The tail of a toy fish swings 19.5° each way, 3.4 times a second, on one upright pin. From half height, going both up and down, the pin passes a lever with a 2.1 mm bore to 6.2 mm and a tail knuckle with a 2.05 mm bore from 7.0 to 9.3 mm. It ends in body lugs that begin at 9.6 mm, whose 2.2 mm bores stop at 12.3 mm. Between lever and knuckle there's a free space 3.4 mm across and 0.8 mm high. The pin must not wander lengthwise, and it has to carry a 70 N pull on the tail. Chlorinated pool water reaches all of it. Quantity: 200,000 a year.

Chlorinated water rules out plain steel, so the pin is 304 stainless wire, 2 mm in diameter and 24 mm long. That puts 2.4 mm of it in each body lug and leaves 0.3 mm at each end.

The pull loads each end with 35 N, about 2.65 mm from the knuckle's bearing to the lug's. The bending stress is 35 x 2.65 / 0.785 = 118 MPa, which drawn stainless carries easily.

A collar of 3.2 mm diameter and 0.7 mm height, from 6.2 to 6.9 mm above the middle, sits in the free space and holds the pin lengthwise with 0.1 mm of play. No clip or press fit is needed. At this volume I upset the collar on the wire by cold heading; turning would cut the whole length down from 3.2 mm bar. Both ends have 0.2 mm chamfers to find their bores.

The model, in CadQuery:

```python
"""Hinge pin."""

import cadquery as cq

LEVER_Z = (4.2, 6.2)
HINGE_D = 2
HINGE_L = 24
HINGE_COLLAR = (3.2, 0.7)


def about(middle, width):
    return middle - width / 2, middle + width / 2


def collared(d, ends, collar_d, collar):
    """The outline (r, z) of a pin with a collar and chamfered ends."""
    r, c, edge = d / 2, collar_d / 2, 0.2
    return [(0, ends[0]), (r - edge, ends[0]), (r, ends[0] + edge), (r, collar[0]), (c - edge, collar[0]), (c, collar[0] + edge),
            (c, collar[1] - edge), (c - edge, collar[1]), (r, collar[1]), (r, ends[1] - edge), (r - edge, ends[1]), (0, ends[1])]


HINGE_OUTLINE = collared(HINGE_D, about(0, HINGE_L), HINGE_COLLAR[0], (LEVER_Z[1], LEVER_Z[1] + HINGE_COLLAR[1]))

result = cq.Workplane("XZ").polyline(HINGE_OUTLINE).close().revolve(360, (0, 0), (0, 1))
```
